A double-acting servo cylinder needs its pressure tube. Distances run forward from the face that meets the rear cap.

- Piston: 117 mm bore, on a 100 mm rod that passes through both caps. Its seal travels from 9 mm behind the datum to 229 mm ahead.
- Rear cap: 140 mm register, open for 17 mm behind the datum; four M16 screws on an 88 mm radius. Recesses in its face hold the O-rings of the oil lines.
- Front cap: shoulder at 308 mm, 140 mm spigot reaching back to 251 mm, the same four screws. Its face is plain.
- An 8 mm pin, pressed into each end face of the tube, clocks each cap. It sits at (−37.2, 79.8) mm from the axis, upward and sideways.
- Mounting plates on both sides, 208 mm apart and reaching forward to 147 mm, with five M12 screws each at 18 to 122 mm.
- A manifold lies 100 mm above the axis, back from 92 mm. It must not touch.
- Three oil lines pass from cap to cap, at (84, −13), (84, 10) and (−85, 0) mm from the axis, upward and sideways. One top line feeds the front chamber.
- Oil at 210 bar, reversing for weeks.
- 48 a year.

Bore, registers and end faces share one axis, so this is a turned piece in quenched and tempered 42CrMo4, honed inside.

The outside is 215 mm, thick enough to drill the three oil lines through the wall at 16 mm, from both ends. The wall is thinnest at the front, where the bore opens to 140 mm: 37.5 mm of wall less a 16 mm hole leaves 21.5 mm. The hole is under pressure too, so the hoop stress there is 21 × (70 + 16) / 21.5 = 84 MPa on average. The weakest spot is where the slanted drilling described below meets its line: for 9 mm of length it also opens the 7 mm of wall inside the line, and only the 14.5 mm outside are left. That makes 21 × (77 + 16) / 14.5 = 135 MPa, if the metal beside it takes no share. The edges of the crossing holes see a multiple of that at each reversal, so they must be deburred and rounded.

A spigot carries the bore 16 mm into the rear cap, and the bore runs on to 236 mm, so the piston seal never leaves it. A slanted 14 mm drilling joins one top line to the front chamber.

Milled flats 104 mm from the axis seat the side plates. The top flat is at 99.5 mm, which leaves the manifold 0.5 mm clear. The caps' screws get M16 threads 30 mm deep: the rear chamber pushes with 158 kN, 40 kN a screw.

The model, in build123d:

```python
"""Barrel. z runs forward from the face that meets the rear cap, and x upward.

PISTON_REST, SIDE_FLAT_LENGTH, CHEEK_SCREWS and FRONT_CAP_Z count from the middle of the rear cap, CAP_HALF behind that face.
The cheeks are the mounting plates.
"""

from functools import cache
from math import cos, radians, sin, tan
from typing import NamedTuple
from build123d import *

STROKE = 234
BODY_R = 107.5
SIDE_FLAT, SIDE_FLAT_LENGTH = 104, 192
TOP_FLAT, FLAT_RELIEF = 100, 0.5  # height of the manifold's underside, and how far the top flat lies below it
CAP_HALF = 28
BARREL_LENGTH = HOUSING_LENGTH = 308
BORE_R = 58.5
SPIGOT_PLAY = 0.01
PISTON_LENGTH = 72
PISTON_REST = -15  # the rear stop
SPIGOT_R = 70
RING_WIDTH, RING_DEPTH, RING_LEAD = 4.8, 2.8, (1, 2.5)  # groove and lead-in for an O-ring of 3.5 mm cord
CUSHION, PORT_GAP = 12, 15
CAP_BOLT_R = 88
CAP_PIN_D, CAP_PIN_LENGTH, CAP_PIN_ANGLE, CAP_PIN_FIT = 8, 20, 115, 0.02
RETRACT_GALLERY, FEED_GALLERY, DRAIN_GALLERY = (84, -13), (84, 10), (-85, 0)
WORK_D = 14
FACE_SEAT = 1.5  # depth of a recess for an O-ring of 2 mm cord
MANIFOLD = (110, 90, 240)
CHEEK_SCREWS = [46 + 26 * k for k in range(5)]
FRONT_CAP_Z = CAP_HALF + BARREL_LENGTH
FRONT_STOP = PISTON_REST + PISTON_LENGTH + STROKE - FRONT_CAP_Z
PITCH = {4: 0.7, 5: 0.8, 6: 1, 8: 1.25, 10: 1.5, 12: 1.75, 16: 2, 20: 2.5, 24: 3}
X, Y, Z = Vector(1, 0, 0), Vector(0, 1, 0), Vector(0, 0, 1)
UP = (Align.CENTER, Align.CENTER, Align.MIN)
BOTH = (1, -1)


def polar(r, angle):
    return r * cos(radians(angle)), r * sin(radians(angle))


def circle_of(r, count, start=0):
    return [polar(r, start + 360 * k / count) for k in range(count)]


def facing(at, way, x_dir=None):
    """The place of a piece whose own z points this way."""
    return Location(Plane(origin=at, z_dir=way, x_dir=x_dir))


class Bore(NamedTuple):
    """A drilled hole, with a thread (size, pitch, depth) and a flat recess (diameter, depth) if it has them."""

    at: tuple
    along: Vector
    d: float
    depth: float
    thread: tuple = None
    recess: tuple = None


def tapped(at, along, size, depth, pitch=None, drilled=None, recess=None):
    pitch = pitch or PITCH[size]
    return Bore(at, along, round(size - pitch + 0.01, 1), drilled or depth + 2.5 * pitch, (size, pitch, depth), recess)


def from_both_ends(at, along, d, length, recess=None):
    far = tuple(Vector(at) + along * length)
    return [Bore(at, along, d, length / 2 + 1, recess=recess), Bore(far, -along, d, length / 2 + 1)]


@cache
def hole_shape(d, depth, thread, recess):
    steps = [step for step in (recess, thread and thread[::2], (d, depth)) if step]
    points, z = [(0, -0.5)], -0.5
    for across, deep in steps:
        points += [(across / 2, z), (across / 2, deep)]
        z = deep
    with BuildPart() as hole:
        revolve(outline([*dict.fromkeys(points), (0, depth + d / 2 / tan(radians(59)))], Plane.XZ))
    return hole.part


def drill(bores):
    add([hole_shape(*b[2:]).moved(facing(b.at, b.along)) for b in bores], mode=Mode.SUBTRACT)


class Arc(NamedTuple):
    """The end of an arc in a profile; a positive radius turns left."""

    r: float
    z: float
    radius: float


class Round(NamedTuple):
    """A turned piece: corners (r, z) or (r, z, chamfer) outside and inside, both with z rising; grooves (from, to, r)."""

    outside: list
    inside: list = ()
    grooves: list = ()
    inner_grooves: list = ()


def chamfered(part):
    """The outside and the inside of a turned piece, with the chamfers worked in."""
    inside = part.inside or [(0, part.outside[0][1]), (0, part.outside[-1][1])]
    loop, corners = [*part.outside, *inside[::-1]], []
    for k, p in enumerate(loop):
        if isinstance(p, Arc) or len(p) == 2:
            corners.append([p])
        else:
            ways = [(Vector(*q[:2]) - Vector(*p[:2])).normalized() * p[2] for q in (loop[k - 1], loop[(k + 1) % len(loop)])]
            corners.append([(p[0] + way.X, p[1] + way.Y) for way in ways])
    count = len(part.outside)
    return sum(corners[:count], []), sum(corners[count:], [])[::-1]


def outline(points, plane=Plane.XY, rounds=()):
    """A closed sketch through points; rounds lists (corner, radius)."""
    with BuildSketch() as sketch:
        with BuildLine():
            Polyline(*points, close=True)
        make_face()
        for corner, radius in rounds:
            fillet(sketch.vertices().sort_by_distance(corner)[0], radius)
    return plane * sketch.sketch


def section(part):
    """Half the section of a turned piece, to be revolved about z."""
    outside, inside = chamfered(part)
    with BuildSketch(Plane.XZ) as sketch:
        with BuildLine():
            for side in (outside, inside):
                for a, b in zip(side, side[1:]):
                    RadiusArc(a[:2], b[:2], -b.radius) if isinstance(b, Arc) else Line(a[:2], b[:2])
            Line(outside[0][:2], inside[0][:2])
            Line(outside[-1][:2], inside[-1][:2])
        make_face()
        for grooves, way in ((part.grooves, Align.MIN), (part.inner_grooves, Align.MAX)):
            for low, high, r in grooves:
                with Locations((r, low)):
                    Rectangle(12, high - low, align=(way, Align.MIN), mode=Mode.SUBTRACT)
    return sketch.sketch


def flat(way, height, low, high):
    """Mills a flat across a round piece, height from its axis, from low to high along it."""
    with Locations(facing(way * height + Z * (low + high) / 2, way, Z)):
        Box(high - low, 2 * BODY_R, 20, align=UP, mode=Mode.SUBTRACT)


def cap_pin_hole(z, way, fit=CAP_PIN_FIT):
    return Bore((*CAP_PIN, z), way, CAP_PIN_D + fit, CAP_PIN_LENGTH / 2 + 2)


def ring_mouth(r, z):
    """The end of a bore that O-rings enter."""
    return [(r, z - RING_LEAD[1]), (r + RING_LEAD[0], z)]


def flats_and_screws(origin, way):
    """The flats, and the tapped holes for the cheeks, of a tube that begins at origin, on that side of the rear cap."""
    cheek = [tapped((0, side * SIDE_FLAT, way * z - origin), -side * Y, 12, 20) for side in BOTH for z in CHEEK_SCREWS]
    flats = [(normal, height, *sorted((way * (CAP_HALF - 1) - origin, way * reach - origin))) for normal, height, reach in ((Y, SIDE_FLAT, SIDE_FLAT_LENGTH), (-Y, SIDE_FLAT, SIDE_FLAT_LENGTH), (X, TOP_FLAT - FLAT_RELIEF, MANIFOLD[2] / 2 + 2))]
    return flats, cheek


CAP_BOLTS = circle_of(CAP_BOLT_R, 4, 45)
CAP_PIN = polar(CAP_BOLT_R, CAP_PIN_ANGLE)
GALLERIES = (RETRACT_GALLERY, FEED_GALLERY, DRAIN_GALLERY)
GALLERY_SEAT = (21, FACE_SEAT)
SPIGOT = SPIGOT_R - SPIGOT_PLAY
BORE_FROM, BORE_TO = PISTON_REST + CUSHION + PORT_GAP - CAP_HALF, BARREL_LENGTH + FRONT_STOP - CUSHION - PORT_GAP
REAR_RING_Z = -8
BARREL = Round([(SPIGOT, BORE_FROM, 1.5), (SPIGOT, 0), (BODY_R, 0, 1), (BODY_R, BARREL_LENGTH, 1)],
               [(BORE_R, BORE_FROM, 1), (BORE_R, BORE_TO, 3), (SPIGOT_R, BORE_TO), *ring_mouth(SPIGOT_R, BARREL_LENGTH)],
               [(REAR_RING_Z - RING_WIDTH / 2, REAR_RING_Z + RING_WIDTH / 2, SPIGOT_R - RING_DEPTH)])
BARREL_FLATS, BARREL_SIDE_HOLES = flats_and_screws(CAP_HALF, 1)
RETRACT_WAY = Vector(*RETRACT_GALLERY).normalized()
RETRACT_PORT = Bore(tuple(RETRACT_WAY * (SPIGOT_R - 6) + Z * (BORE_TO + 12)), (RETRACT_WAY - Z).normalized(), WORK_D, 29)
BARREL_END_HOLES = [*(tapped((*p, z), way, 16, 30) for p in CAP_BOLTS for z, way in ((0, Z), (BARREL_LENGTH, -Z))),
                    *(b for p in GALLERIES for b in from_both_ends((*p, 0), Z, 16, BARREL_LENGTH)), RETRACT_PORT]
BARREL_PIN_HOLES = [cap_pin_hole(0, Z, -CAP_PIN_FIT), cap_pin_hole(BARREL_LENGTH, -Z, -CAP_PIN_FIT)]
BARREL_SEATS = [Bore((*p, BARREL_LENGTH), -Z, 8, 4, recess=GALLERY_SEAT) for p in GALLERIES]

with BuildPart() as barrel:
    revolve(section(BARREL))
    for sizes in BARREL_FLATS:
        flat(*sizes)
    drill(BARREL_SIDE_HOLES + BARREL_END_HOLES + BARREL_PIN_HOLES + BARREL_SEATS)

result = barrel.part
```
